This is the outer panel of a roof-hinged aircraft door, on the right as seen from ahead, facing the nose, 30 a year. In y (rearward) and z (up from the ground), its opening has corners at −150/535, 400/535, 455/900, 630/1,080, 630/1,800, −510/1,800, −510/1,110 and −190/930, rounded to 60 mm; the roof's edge, 570 mm from the centreline, ends it above. At y 75 the hull's inside lies 780 mm out at z 626, 817 at 840, 770 at 1,050, 730 at 1,268 and 612 at 1,616. The hull skin is 0.91 mm thick, with a 3 mm foam seal round the opening. M5 hinge screws sit at y −85, 25, 125 and 235, near z 1,640, and 20 mm latches at y 130 and 290, near z 575. The latches hold 900 N together, on cams that bear about 50 mm below the latches' axes. Inside, upright ribs stand at y −469, 75 and 619, and a cross rail near z 1,040 joins the middle one to the panel's two slanted edges. One tinted pane covers the outside on a 12 mm bead round its edge. Passengers want a wide view, and wind reaches force 7.

The panel overlaps its opening by 15 mm all round and lies outside the hull skin, so the seal works in plain compression. Its inner face follows the hull 3 mm outside the hull's inside line. That leaves about 2 mm for the 3 mm foam, a squeeze of a third.

It is pressed from 1.52 mm 6061-T4, then trimmed and pierced. Four windows give the view. Between them I keep a 40 mm pillar over the middle upright and a 45 mm rail at the waist. The uprights at front and rear are 65 mm wide, enough for the edge ribs to be bonded inside and the pane's bead outside. Below the windows 110 mm of solid sheet has room for the two latches, but alone it is too weak to hold them. Each cam's 450 N, 50 mm below its latch, bends the sheet with 22.5 Nm; even spread over 300 mm, half the panel's width there, that is 22,500 / (300 × 1.52² / 6) = 195 MPa, and 6061-T4 yields near 145. So a latch frame of 6061-T6 is bonded inside. Its 12 mm plate, milled to the skin's curve, backs both latches from y 35 to 350 and z 545 to 625, and is thinned to 4.8 mm over a 36 mm circle round each for the nut. Sheet, bond, thinned plate and 6 mm nut take 12.5 mm of a latch's 16 mm body.

Both latches lie aft of the pillar, so 450 N on each also twists the middle upright, with 450 × (55 + 215) = 121,500 Nmm. A flat rib, 40 mm deep and 4.76 mm thick, would bear 3 × 121,500 / (40 × 4.76²) = 402 MPa. The upright is therefore a closed post, 36 × 40 mm with 3 mm walls, which runs behind the pillar up to the hinge. It is welded to a solid foot on the plate, forward of the front latch and clear of its turning cam and handle. 6061-T6 yields near 275 MPa, and near 110 beside a weld:

- Post in twist: 121,500 / (2 × 33 × 37 × 3) = 17 MPa.
- Post in bending, with the load spread evenly over the 1,160 mm from cams to hinge: (900 × 1,160 / 4) / 4,687 = 56 MPa, where 4,687 mm³ is (36 × 40³ − 30 × 34³) / (6 × 40).
- Plate at the foot, 70 and 230 mm from the latches: 450 × 300 / (80 × 12² / 6) = 70 MPa in bending. The cams bear 60 mm below its middle, which adds 3 × 900 × 60 / (80 × 12²) = 14 MPa in twist.
- Plate at the front latch, where 44 mm of its height is full thickness: 450 × 160 / (44 × 12² / 6) = 68 MPa in bending and 3 × 900 × 60 / (44 × 12²) = 26 MPa in twist.

I ask the door frame's designer to leave out the middle rib, to widen the cross rail's slot for it to 37 mm, to end the two beams under the hinge at the post, 16 mm shorter each, and to weld rail, beams and hinge bar to the post. The gas strut and its roof bracket must move 16 mm aft to pass the post, and the strut's lower pin screws into an M8 bush, welded into the post's 16 mm hole near z 1,330. The door mustn't be used without these changes.

The latch frame weighs about 2.2 kg. On the open door its plate and foot, 1.1 kg and 1.1 m out from the hinge, add 12 Nm, and the post, 0.6 kg heavier than the rib and 0.57 m out, adds 3. With the 39 Nm of the door before, that makes 54. A gas strut of 450 N lifts only 48 Nm, so I ask for one of 650 N, which lifts 48 × 650 / 450 = 69 Nm and keeps a reserve for the cold. The sheet alone would flap in a strong wind, so it relies on the bonded ribs, post and cross rail for stiffness. Hinge holes are 5.5 mm, latch holes 20.2 mm, and 21 mm in the plate behind.

The model, in CadQuery, of the panel with its latch frame bonded in, the two drawn as one solid:

```python
"""Right door."""

import math
import cadquery as cq


def sin(a):
    return math.sin(math.radians(a))


def cos(a):
    return math.cos(math.radians(a))


BOND = 0.08
WAIST_Z = 840  # upper and lower skins meet here
NOSE_Y, TAIL_Y, END_R = -2770, 2820, 10
HULL = [  # y, keel z, belly half width, wing root depth, edge x, edge y; then wing crown, cabin half width and roof z
    (-2755, 770, 130, 35, 190, -2750, 30, 130, 895),
    (-2660, 660, 330, 70, 480, -2640, 50, 300, 965),
    (-2500, 545, 580, 120, 860, -2520, 55, 450, 1015),
    (-2300, 440, 635, 165, 1290, -2450, 70, 540, 1075),
    (-2100, 360, 655, 195, 1610, -2350, 90, 580, 1175),
    (-1850, 300, 675, 200, 1750, -2010, 105, 610, 1325),
    (-1520, 268, 695, 195, 1770, -1500, 110, 660, 1590),
    (-1200, 256, 715, 195, 1765, -980, 110, 700, 1710),
    (-930, 254, 735, 195, 1610, -610, 105, 720, 1740),
    (-690, 254, 755, 195, 1250, -470, 90, 740, 1750),
    (-450, 254, 770, 195, 970, -330, 90, 760, 1750),
    (-150, 254, 770, 195, 820, -150, 90, 760, 1750),
    (300, 254, 755, 195, 805, 300, 90, 760, 1750),
    (590, 254, 735, 195, 850, 580, 90, 760, 1750),
    (790, 254, 715, 195, 1160, 640, 85, 735, 1725),
    (990, 256, 700, 195, 1600, 610, 100, 715, 1685),
    (1220, 260, 675, 195, 1780, 950, 110, 690, 1615),
    (1500, 276, 625, 195, 1760, 1550, 110, 650, 1490),
    (1800, 316, 555, 195, 1675, 2070, 105, 595, 1340),
    (2070, 405, 490, 185, 1500, 2450, 90, 530, 1210),
    (2320, 520, 420, 150, 1000, 2490, 65, 440, 1090),
    (2580, 660, 300, 90, 520, 2600, 50, 310, 985),
    (2795, 775, 130, 35, 190, 2790, 30, 130, 895),
]
LAST = len(HULL) + 1  # u counts stations along a line, from 0 at the nose
WAIST = 42  # lines run from nose to tail, numbered up the right side from 0 at the keel
GIRTH = (0, 15, 29, 40, 49, 59, 71, 81, 90, 99, 109, 121, 131, 140, 151, 165, 180)  # where the control points lie on the round nose and tail
ROUND_FROM, ROUND_OVER = 2250, 450  # the wing roots fade into nose and tail
FLANK_Y, FLANK_RUN = 1000, 320  # between the wings the roots fade into the cabin's side
ROOT_X = 940
ROOF_X = 570
DOORWAY = [(-150, 535), (400, 535), (455, 900), (630, 1080), (630, 1800), (-510, 1800), (-510, 1110), (-190, 930)]  # y, z
DOOR_WINDOWS = [  # between the frame's pillar and waist rail
    [(-110, 630), (55, 630), (55, 830), (-130, 830)], [(-110, 875), (55, 875), (55, 1520), (-460, 1520), (-460, 1140), (-110, 945)],
    [(95, 630), (365, 630), (393, 830), (95, 830)], [(95, 875), (365, 875), (580, 1100), (580, 1520), (95, 1520)],
]
DOOR_CORNER = 60
DOOR_LAP = 15
DOOR_OUT = 3.0
DOOR_T = 1.52
HINGE_LINE = 73
HINGE_Y = 75
HINGE_BOLTS = (-160, -50, 50, 160)
LATCH_LINE = 21
LATCH_YS = (130, 290)
LATCH_D = 20
WINDOW_R = 20
PLATE_T, POST_DEPTH, POST_WALL, NUT_SEAT = 12, 40, 3, (36, 4.8)  # a nut's seat: diameter, and what is left of the plate
LATCH_FRAME = [(35, 545), (350, 545), (350, 625), (93, 625), (93, 1614), (57, 1614), (57, 625), (35, 625)]  # y, z: a plate behind both latches, and a post behind the pillar
CAM_ROOM = [(60, 500), (380, 500), (380, 660), (125, 660), (60, 595)]  # cams and handles turn here, behind the plate
POST_HOLLOW = [(60, 640), (90, 640), (90, 1650), (60, 1650)]  # the post's foot is solid
HINGE_OUT, STRUT_HEAD, STRUT_BUSH_D = 15, (142, -356), 16  # x and z of the gas strut's pin from the hinge


def rod(point, way, d, length):
    return cq.Solid.makeCylinder(d / 2, length, point, way)


def oval(y, keel, edge_x, edge_y, roof):
    """Control points of half a round section, from keel to roof."""
    slim = min(WAIST_Z - keel, roof - WAIST_Z)
    depth = lambda a: slim + abs(cos(a)) ** 0.5 * ((WAIST_Z - keel if a < 90 else roof - WAIST_Z) - slim)
    return [cq.Vector(edge_x * sin(a), y + (edge_y - y) * sin(a) ** 2, WAIST_Z - cos(a) * depth(a)) for a in GIRTH]


def station(y, keel, belly, under, edge_x, edge_y, crown, cabin, roof):
    """Control points of half a section: belly, wing underside, edge, wing top, cabin."""
    low, high, root, sill = WAIST_Z - under, WAIST_Z + 0.4 * crown, 1.03 * belly, 1.02 * cabin
    flank = max(0, 1 - (edge_x - sill) / FLANK_RUN) if abs(y) < FLANK_Y else 0
    wing = lambda x, f, z: cq.Vector(x + (edge_x - x) * f, y + (edge_y - y) * f, z)
    points = [
        *(cq.Vector(f * belly, y, keel + g * (low - keel)) for f, g in ((0, 0), (0.42, 0.04), (0.82, 0.17), (0.98, 0.58))),
        *(wing(root, f, low + g * under) for f, g in ((0, 0), (0.33, 0.27), (0.8, 0.7), (1, 0.8), (1, 1), (1, 1.2))),
        wing(sill, 0.88, WAIST_Z + crown), wing(sill, 0.35, WAIST_Z + 0.8 * crown * (1 + flank)), wing(sill, 0, high + 1.9 * crown * flank),
        *(cq.Vector(f * cabin, y, high + g * (roof - high)) for f, g in ((0.97, 0.4), (0.86, 0.92), (0.42, 1), (0, 1))),
    ]
    fade = min(max((abs(y) - ROUND_FROM) / ROUND_OVER, 0), 1)
    return [p * (1 - fade) + q * fade for p, q in zip(points, oval(y, keel, edge_x, edge_y, roof))]


def spline_point(poles, t):
    """A point on a clamped cubic B-spline whose knots are 1 apart."""
    spans = len(poles) - 3
    knots = [0, 0, 0, *range(spans + 1), spans, spans, spans]
    k = min(math.floor(t), spans - 1)
    near = list(poles[k : k + 4])
    for r in (1, 2, 3):
        for i in range(3, r - 1, -1):
            f = (t - knots[k + i]) / (knots[k + i + 4 - r] - knots[k + i])
            near[i] = near[i - 1] * (1 - f) + near[i] * f
    return near[3]


def hull_lines():
    """Control points of each line, taken round the stations."""
    def girth(points):
        poles = [*(cq.Vector(-p.x, p.y, p.z) for p in points[:0:-1]), *points]
        spans = len(poles) - 3
        return [spline_point(poles, spans * (1 + k / WAIST) / 2) for k in range(WAIST + 1)]

    end = lambda y: oval(y, WAIST_Z - END_R, END_R, y, WAIST_Z + END_R)
    rows = [girth(s[:9]) + girth(s[:7:-1])[-2::-1] for s in (end(NOSE_Y), *(station(*row) for row in HULL), end(TAIL_Y))]
    return [[line[0] * 2 - line[1], *line, line[-1] * 2 - line[-2]] for line in zip(*rows)]


HULL_LINES = hull_lines()


def batten(j, u):
    """Of line j at u: a cubic B-spline."""
    k = min(max(math.floor(u), 0), LAST - 1)
    t = u - k
    weights = ((1 - t) ** 3, 3 * t**3 - 6 * t * t + 4, 3 * t * (1 + t - t * t) + 1, t**3)
    return sum((pole * (w / 6) for w, pole in zip(weights, HULL_LINES[j][k : k + 4])), cq.Vector(0, 0, 0))


def hull_point(j, u, out=0.0):
    """A point on a line or midway between two, so far outside the hull."""
    if j % 1:
        return (hull_point(math.floor(j), u, out) + hull_point(math.ceil(j), u, out)) * 0.5
    j = int(j)
    if not out:
        return batten(j, u)
    return batten(j, u) + (batten(j, u + 0.001) - batten(j, u - 0.001)).cross(batten(j + 1, u) - batten(j - 1, u)).normalized() * out


def u_at(y, j=0):
    low, high = 0.0, float(LAST)
    for _ in range(20):
        u = (low + high) / 2
        low, high = (u, high) if hull_point(j, u).y < y else (low, u)
    return low


def hull_line(j, u0, u1, out):
    us = [u0, *(k / 2 for k in range(2 * LAST) if u0 + 0.02 < k / 2 < u1 - 0.02), u1]
    ways = [(hull_point(j, u + 0.001, out) - hull_point(j, u - 0.001, out)) * (1 / 0.002) for u in (u0, u1)]
    return cq.Edge.makeSpline([hull_point(j, u, out) for u in us], tangents=ways, parameters=us, scale=False)


def lofted(j0, j1, y0, y1, inner, outer):
    """A sheet that is lofted from line to line."""
    js, ruled, u0, u1 = range(j0, j1), cq.Face.makeRuledSurface, u_at(y0), u_at(y1)
    ends = [u0, *(k for k in range(LAST) if u0 + 0.1 < k < u1 - 0.1), u1]
    bays = list(zip(ends, ends[1:]))
    lines = {(j, bay, t): hull_line(j, *bay, t) for j in range(j0, j1 + 1) for bay in bays for t in (inner, outer)}
    faces = [ruled(lines[j, bay, t], lines[j + 1, bay, t]) for t in (inner, outer) for j in js for bay in bays]
    faces += [ruled(lines[j, bay, inner], lines[j, bay, outer]) for j in (j0, j1) for bay in bays]
    faces += [ruled(*(cq.Edge.makeLine(hull_point(j, u, t), hull_point(j + 1, u, t)) for t in (inner, outer))) for j in js for u in (u0, u1)]
    return cq.Solid.makeSolid(cq.Shell.makeShell(faces))


def doorway(grow=0, points=DOORWAY, corner=DOOR_CORNER):
    """The right door's outline as a solid, from the roof's edge outward."""
    edge = cq.Wire.makePolygon([cq.Vector(ROOF_X - grow, y, z) for y, z in points], close=True)
    if corner:
        face = cq.Face.makeFromWires(edge)
        edge = face.fillet2D(corner, face.Vertices()).outerWire()
    if grow:
        edge = edge.offset2D(grow)[0]
    return cq.Solid.extrudeLinear(edge, [], cq.Vector(ROOT_X - ROOF_X, 0, 0))


def on_facet(j, y, out):
    """The frame on the hull midway between lines j and j + 1: z outward, x down the side, y aft."""
    u = u_at(y, j + 0.5)
    down, aft = hull_point(j, u, out) - hull_point(j + 1, u, out), hull_point(j + 0.5, u + 0.01, out) - hull_point(j + 0.5, u - 0.01, out)
    return cq.Plane(hull_point(j + 0.5, u, out), xDir=down, normal=down.cross(aft))


DOOR_LEAF = on_facet(HINGE_LINE - 1, HINGE_Y, DOOR_OUT + DOOR_T)
RIGHT_LATCHES = [on_facet(LATCH_LINE, y, DOOR_OUT + DOOR_T + BOND) for y in LATCH_YS]


def pierced(point, way, d):
    return rod(point - way * d, way, d, 2 * d)


def leaf_holes(leaf):
    return [pierced(leaf.toWorldCoords((0, y, 0)), leaf.zDir, 5.5) for y in HINGE_BOLTS]


def latch_holes(d):
    return [pierced(latch.origin, latch.zDir, d) for latch in RIGHT_LATCHES]


def make_right_door():
    panel = lofted(17, HINGE_LINE + 3, -690, 770, DOOR_OUT, DOOR_OUT + DOOR_T).intersect(doorway(DOOR_LAP))
    windows = [doorway(0, points, WINDOW_R) for points in DOOR_WINDOWS]
    return panel.cut(*windows, *leaf_holes(DOOR_LEAF), *latch_holes(LATCH_D + 2 * BOND))


def behind_door(points, inner, outer=0):
    """What lies within an outline, between two depths behind the panel."""
    face = DOOR_OUT - BOND
    layer = lofted(17, HINGE_LINE + 3, -60, 430, face - inner, face - outer)
    return layer.intersect(doorway(0, points, 0).moved(cq.Location((-60, 0, 0))))


def make_latch_frame():
    """It holds the latches, which the sheet can't, and its closed post takes their twist up to the hinge."""
    body = behind_door(LATCH_FRAME, POST_DEPTH, -DOOR_T / 2)  # drawn into the sheet, so that the bond leaves no gap
    room, hollow = behind_door(CAM_ROOM, POST_DEPTH + 10, PLATE_T), behind_door(POST_HOLLOW, POST_DEPTH - POST_WALL, POST_WALL)
    seats = [rod(latch.toWorldCoords((0, 0, -DOOR_T - 2 * BOND - NUT_SEAT[1])), latch.zDir * -1, NUT_SEAT[0], 20) for latch in RIGHT_LATCHES]
    pin = on_facet(HINGE_LINE, HINGE_Y, HINGE_OUT).origin + cq.Vector(STRUT_HEAD[0], 0, STRUT_HEAD[1])
    bush = rod(pin - cq.Vector(0, POST_DEPTH, 0), cq.Vector(0, 1, 0), STRUT_BUSH_D, 2 * POST_DEPTH)
    return body.cut(room, hollow, bush, *seats, *latch_holes(LATCH_D + 1))


def make_backed_door():
    """The panel with its latch frame bonded in."""
    return cq.Workplane(obj=make_right_door()).union(cq.Workplane(obj=make_latch_frame()), clean=False)


result = make_backed_door()
```
